This part bands the outside of a dry-type transformer coil against short circuits, when a 14 kA peak in 26 turns over 380 mm pushes the outer winding outward with 0.57 MPa. The winding measures 210 mm wide and 308 mm deep with 59 mm corner radii, and has 10 mm of end packing above and below its 380 mm height. Seven wire loops leave its front face, each with a root 29 mm wide and 9.4 mm high that must be held; from the leg's axis and the coil's mid-height they lie at 0/-185, -40/-165, 40/-135, 0/-105, -40/-85, 40/-55 and 0/-35 mm. Neighbouring windings are only 12 mm apart and braces must fit between them, heat leaves through this surface, the winding may average 155 °C, and 1,800 are needed a year.

The band must hold the turns in, keep the loops' roots still and take almost no room. Glass tape does this: it is strong in tension, stands the heat, and can be led round the loops as it is wound. It goes on under tension, and the baked resin bonds it to the winding.

The wrap is 1 mm thick. That leaves 10 mm between neighbouring coils for the braces, and puts little in the way of the heat. It follows the winding closely, with 59 mm corners inside and 60 mm outside.

Its height is 400 mm, so it covers the end packing as well as the wire. This also leaves a full band of about 10 mm below the lowest loop, whose root ends 189.7 mm below mid-height.

The seven openings are 29 x 9.4 mm, the size of the roots, so the tape closes up to each loop on all sides and holds it where it leaves the winding.

The part in CadQuery (millimetres):

```python
"""Outer wrap. Glass tape, wound on under tension and led round the tap loops. It bands the turns against a short circuit and holds the loops' roots."""

import cadquery as cq
from math import ceil

LEG_W = 95
STACK = 130
HV_LAYERS = 3
HV_WIRE = (9.4, 6.5)
WINDING_H = 380
MARGIN = 10  # the aramid layer insulation stands so far beyond the conductor at each end
TUBE_PLAY, TUBE_R, TUBE_T, BARRIER_T = 1.5, 3, 2, 2
LV_PACKS, HV_PACKS = (10.5, 10.5), (7, 14)  # the build inside and outside each winding's own duct
DUCT = 10
WRAP_T = 1  # resin-bonded glass tape, round each coil and on the LV leads
WEDGE_T = 3
TAP_TURNS, TAP_COLUMNS = (109, 107, 104, 101, 99, 96, 94), (0, -40, 40)  # from the bottom up: 504 to 432 V in steps of 2.5%, each within 0.5%
TAP_SLIT = 1


def grown(ring, build):
    """A coil's outline (half width, reach to front and rear, corner radius) after one more build."""
    return tuple(size + build for size in ring)


def ducted(ring):
    """The outline over a row of sticks at front and rear. In the core's windows the turns lie close."""
    return ring[0], ring[1] + DUCT, ring[2]  # one arc from the last stick to the side


TUBE_IN = (LEG_W / 2 + TUBE_PLAY, STACK / 2 + WEDGE_T, TUBE_R)
TUBE_OUT = grown(TUBE_IN, TUBE_T)
LV_IN = ducted(TUBE_OUT)
LV_DUCT = grown(LV_IN, LV_PACKS[0])
LV_OUT = grown(ducted(LV_DUCT), LV_PACKS[1])
BARRIER_IN = grown(LV_OUT, DUCT)
HV_IN = grown(BARRIER_IN, BARRIER_T)
HV_DUCT = grown(HV_IN, HV_PACKS[0])
HV_OUT = grown(ducted(HV_DUCT), HV_PACKS[1])
COIL_OUT = grown(HV_OUT, WRAP_T)
HV_TURNS = TAP_TURNS[0]
TURN_ROWS = ceil(HV_TURNS / HV_LAYERS) + 1  # a layer climbs by one turn's width
TURN_PITCH = WINDING_H / TURN_ROWS
TAPS = [(TAP_COLUMNS[k % len(TAP_COLUMNS)], -HV_OUT[1], (HV_TURNS - turns + 0.5) * TURN_PITCH - WINDING_H / 2) for k, turns in enumerate(TAP_TURNS)]  # their roots
TAP_ROOT = 4 * HV_WIRE[1] + 3 * TAP_SLIT  # across both legs and their bends
COIL_H = WINDING_H + 2 * MARGIN


def make_block(ring, height):
    half_width, reach, radius = ring
    return cq.Workplane("XY").box(2 * half_width, 2 * reach, height).edges("|Z").fillet(radius)


def make_sleeve(inside, outside, height):
    return make_block(outside, height).cut(make_block(inside, height))


tap_roots = cq.Workplane("XY").pushPoints(TAPS).box(TAP_ROOT, 2 * WRAP_T, HV_WIRE[0])
wrap = make_sleeve(HV_OUT, COIL_OUT, COIL_H).cut(tap_roots)

result = wrap
```
